- Job: hold a French press's glass beaker, carry it by a handle and stand it on the table.
- Datum: the beaker's underside, on its axis.
- Beaker: 99 ±0.5 mm outside, 189 mm high, bottom corner radius 9 mm. A spout about 30 mm wide stands 12 mm proud at the rim and starts 170 mm up. It must point away from the handle.
- A 106 mm lid lies on the rim, so stay below 189 mm. On the handle's side, stay within 110.5 mm of the axis.
- Finger space between grip and glass: 75 mm long, 25 mm deep.
- Lifting load: 15 N at the grip, with a factor of 1.5.
- Pouring at 120° pulls the glass outward with 3 N. It should take 20 N to pull out, hot or cold, yet come out by hand.
- Boiling water inside the glass, daily washing, no trapped water.
- 100,000 a year, at low cost.

One PP injection moulding joins a base cup, a handle and an upper band, all without screws. Cup and band have 2.2 mm walls.

A rigid ring can't grip glasses that differ by 1 mm, so the band is a spring. Four ribs stand 0.9 mm into the glass. A small glass takes back 0.25 mm and heat about 0.3 mm, which leaves 0.35 mm. I estimate 6 to 16 N of hot pull-out: above the 3 N load, but short of the 20 N asked. For 20 N, 0.44 to 1.17 mm must be left, so the ribs must stand 1.0 to 1.7 mm into the glass. Start the mould at 1.0 mm and cut the core's rib grooves deeper in steps, until the smallest glass holds 20 N hot. Whether the largest then still comes out cold by hand is open, and must be tried at each step. The cup's ribs clear the glass by 0.3 mm at the top and only guide it.

A rounded notch in the band keeps the spout opposite the handle. The front ribs stand 28° either side of it, to spare the thin strip below.

The handle is 18 mm wide, a channel with 3 mm walls, open along its back. It cools quickly in the mould and drains. Finger depth is 31 mm at the narrowest. A 40 mm floor hole lets a thumb push the glass out.

CAD program (FreeCAD, mm):

```python
"""Frame. z = 0 is the table; the beaker's underside is at floor_z, 3.4 mm above it."""

import FreeCAD as App
import Part
from FreeCAD import Vector
from math import hypot, radians, sin, tan

glass_r = 49.5
spout_x = 61.5
wall, core_r, core_draft = 2.2, 50, 0.5
cup_h, band_z, frame_h = 54.5, 144, 189.5
edge_slope, edge_round, foot_round = 6, 0.5, 1.5
notch_w, notch_flare, notch_shoulder = 47, 24, 16
notch_r = 14
foot_h, foot_w, drain_d = 1.2, 2.5, 40
rib_grip = 0.9  # the band's ribs are drawn free, this far into the glass
rib_play = 0.3  # the cup's ribs only guide the glass
rib_angles = (28, 125, -125, -28)  # from the spout; the front pair stands close, to spare the band under the notch
rib_w, rib_depth, rib_top, rib_lead = 0.8, 4, 172, 15
vent_r = 45  # inner end of the slot in the floor under each rib
floor_z = foot_h + wall
core_top = frame_h + 10
handle_w = 18
handle_draft, back_round, front_round, root_blend = 1.5, 2, 3.5, 1.5
arm_top, arm_under, low_arm_slope = 175, 159.5, 25
arm_end = -46  # inside cup and band, before they are cored
back_x, back_lean, back_knee_z = -113.5, 12.8, 54.5
front_x, front_lean, front_knee_z = -100, 11.5, 62.5
back_radii, front_radii = (13, 14), (9, 6)  # shoulder, knee
handle_wall, channel_draft, channel_corner, channel_round = 3, 0.5, 2, 0.8


def slope(angle):
    return tan(radians(angle))


def inner_r(z):
    return core_r + z * slope(core_draft)


def outer_r(z):
    return inner_r(z) + wall


def on_wall(point):
    return abs(hypot(point.x, point.y) - outer_r(point.z)) < 0.1


def outline(plane, points, *rounds, grow=0):
    """A closed outline on a plane. Each round is a radius, followed by the corners that get it.
    grow moves the sides of a convex outline outward."""
    radii = {corner: radius for radius, *corners in rounds for corner in corners}
    places = [Vector(u, 0, v) if plane == "XZ" else Vector(0, u, v) for u, v in points]
    corners = []
    for i, place in enumerate(places):
        back = (places[i - 1] - place).normalize()
        ahead = (places[(i + 1) % len(places)] - place).normalize()
        inward = (back + ahead).normalize()
        half = back.getAngle(ahead) / 2
        tip = place - inward * (grow / sin(half))
        if points[i] in radii:
            radius = radii[points[i]] + grow
            reach = radius / tan(half)
            middle = tip + inward * (radius / sin(half) - radius)
            corners.append((tip + back * reach, middle, tip + ahead * reach))
        else:
            corners.append((tip,))
    edges = []
    last = corners[-1][-1]
    for corner in corners:
        edges.append(Part.LineSegment(last, corner[0]).toShape())
        if len(corner) == 3:
            edges.append(Part.Arc(*corner).toShape())
        last = corner[-1]
    return Part.Face(Part.Wire(edges))


def revolve(section):
    """A section turned about the z axis. The seam lies in line with a rib, where it splits no face."""
    axis = Vector(0, 0, 1)
    return section.revolve(Vector(0, 0, 0), axis, 360).rotated(Vector(0, 0, 0), axis, rib_angles[0])


def handle_side(x, z, lean, knee_z, radii, rise=0, end=0, grow=0):
    """What the handle's back or front encloses, seen from the side, as far as x = end. Its shoulder is at x, z."""
    shoulder, knee = (x, z), (x + (z - knee_z) * slope(lean), knee_z)
    low_end = (end, knee_z + (knee[0] - end) * slope(low_arm_slope))
    high_end = (end, z + (end - x) * slope(rise))
    return outline("XZ", [shoulder, knee, low_end, high_end], (radii[0], shoulder), (radii[1], knee), grow=grow)


def drafted_side(width, draft, *side, end=0):
    """A handle side extruded toward -y. It narrows with a positive draft."""
    middle = handle_side(*side, end=end)
    outside = handle_side(*side, end=end, grow=-width * slope(draft)).translated(Vector(0, -width, 0))
    return Part.makeLoft([middle.OuterWire, outside.OuterWire], True, True)


def make_channel(grow=0):
    """The room in the handle's back. It narrows toward the jug, and its floor falls away from the band. grow widens it into the walls."""
    mouth = handle_w / 2 - handle_wall + grow
    far_x, near_x = back_x - 40, arm_end + 1
    half = [(x, mouth - (x - back_x) * slope(channel_draft)) for x in (far_x, near_x)]
    front = (
        handle_side(front_x, arm_under, front_lean, front_knee_z, front_radii, channel_draft, grow=handle_wall - grow)
        .translated(Vector(0, -handle_w, 0))
        .extrude(Vector(0, 2 * handle_w, 0))
    )
    points = [Vector(x, y, cup_h / 2) for x, y in [(x, -y) for x, y in half] + half[::-1]]
    channel = (
        Part.Face(Part.makePolygon(points + points[:1]))
        .extrude(Vector(0, 0, arm_top + 2 * root_blend - cup_h / 2))
        .cut(front)
    )
    # the long edges between floor and walls
    floor_edges = []
    for edge in channel.Edges:
        center = edge.CenterOfMass
        if far_x + 1 < center.x < arm_end and cup_h / 2 + 1 < center.z < arm_top and abs(center.y) > 1:
            floor_edges.append(edge)
    return channel.makeFillet(channel_corner, floor_edges)


def make_handle():
    front = drafted_side(handle_w, -handle_draft, front_x, arm_under, front_lean, front_knee_z, front_radii)
    handle = drafted_side(
        handle_w / 2, handle_draft, back_x, arm_top, back_lean, back_knee_z, back_radii, end=arm_end
    ).cut(front)
    # each fillet runs on from the upper arm, round shoulder and knee, to the end of the lower arm
    for x, z, radius in ((back_x, arm_top, back_round), (front_x, arm_under, front_round)):
        upper_arm = Vector((x + arm_end) / 2, -handle_w / 2, z)
        side = min(handle.Faces, key=lambda f: f.CenterOfMass.y)
        edge = min(side.Edges, key=lambda e: e.CenterOfMass.distanceToPoint(upper_arm))
        handle = handle.makeFillet(radius, [edge])
    handle = handle.fuse(handle.mirror(Vector(0, 0, 0), Vector(0, 1, 0))).cut(make_channel())
    top = max(e.CenterOfMass.z for e in handle.Edges)
    return handle.makeFillet(channel_round, [e for e in handle.Edges if e.CenterOfMass.z > top - 0.001])


def rib_track(r, z0, z1):
    """The strip along which each rib runs, outward from r. Its sides have the core's draft."""
    low, high = [rib_w / 2 + (rib_top + rib_lead - z) * slope(core_draft) for z in (z0, z1)]
    return (
        outline("YZ", [(-low, z0), (low, z0), (high, z1), (-high, z1)])
        .translated(Vector(r, 0, 0))
        .extrude(Vector(outer_r(z1) - r, 0, 0))
    )


def at_each_rib(shape):
    return Part.makeCompound([shape.rotated(Vector(0, 0, 0), Vector(0, 0, 1), angle) for angle in rib_angles])


def make_ribs():
    """Ribs with a flat crest and a lead-in at the top, in line through band and cup."""
    crest = glass_r - rib_grip
    lead_in = (
        outline("XZ", [
            (crest - 2 * rib_depth, rib_top - 2 * rib_lead),
            (crest + 2 * rib_depth, rib_top + 2 * rib_lead),
            (crest - 2 * rib_depth, rib_top + 2 * rib_lead),
        ])
        .translated(Vector(0, -rib_depth, 0))
        .extrude(Vector(0, 2 * rib_depth, 0))
    )
    return at_each_rib(rib_track(crest, floor_z, rib_top + rib_lead).cut(lead_in))


def make_vents():
    """Slots that drain the floor's edge. They run on up the cup, and take its ribs back from the glass."""
    low, high = -2, cup_h + 2
    low_x, high_x = [glass_r + rib_play + (cup_h - z) * slope(core_draft) for z in (low, high)]
    beyond = (
        outline("XZ", [(low_x, low), (spout_x, low), (spout_x, high), (high_x, high)])
        .translated(Vector(0, -rib_depth, 0))
        .extrude(Vector(0, 2 * rib_depth, 0))
    )
    return at_each_rib(rib_track(vent_r, -1, cup_h + 1).cut(beyond))


def make_core():
    """The room inside the frame."""
    corner = (inner_r(floor_z), floor_z)
    section = outline("XZ", [(0, floor_z), corner, (inner_r(core_top), core_top), (0, core_top)], (wall / 2, corner))
    return revolve(section).cut(make_ribs())


def make_notch():
    """The band's cut-out for the spout: a V with a round bottom and round shoulders."""
    half, top = notch_w / 2, frame_h + 0.3
    apex, shoulders = (0, top - half / slope(notch_flare)), [(half, top), (-half, top)]
    run_out = half + notch_shoulder
    vee = [apex, shoulders[0], (run_out, top), (run_out, core_top), (-run_out, core_top), (-run_out, top), shoulders[1]]
    return outline("YZ", vee, (notch_r, apex), (notch_shoulder, *shoulders)).extrude(Vector(spout_x, 0, 0))


def make_frame_body():
    """The frame's outside: cup and band before they are cored, with the handle blended into both."""
    lip, foot_r = wall * slope(edge_slope), outer_r(0) - foot_w
    cup = [(outer_r(0), 0), (outer_r(cup_h), cup_h - lip)]
    band = [(outer_r(band_z), band_z + lip), (outer_r(frame_h), frame_h - lip)]
    cup_section = outline(
        "XZ",
        [(drain_d / 2, foot_h), (foot_r - foot_h, foot_h), (foot_r, 0), *cup,
         (inner_r(cup_h) - wall, cup_h + lip), (drain_d / 2 + cup_h * slope(1), cup_h + lip)],
        (foot_round, cup[0]),
        (edge_round, cup[1]),
    )
    band_section = outline(
        "XZ",
        [(inner_r(band_z) - 2 * wall, band_z - 2 * lip), *band, (inner_r(frame_h) - 2 * wall, frame_h + 2 * lip)],
        (edge_round, *band),
    )
    body = make_handle().fuse(revolve(cup_section)).fuse(revolve(band_section))
    # where the arms meet the wall
    roots = [e for e in body.Edges if e.CenterOfMass.x < arm_end and on_wall(e.discretize(3)[1])]
    return body.makeFillet(root_blend, roots)


result = make_frame_body().cut(make_core()).cut(make_notch()).cut(make_vents())
Part.show(result)
```
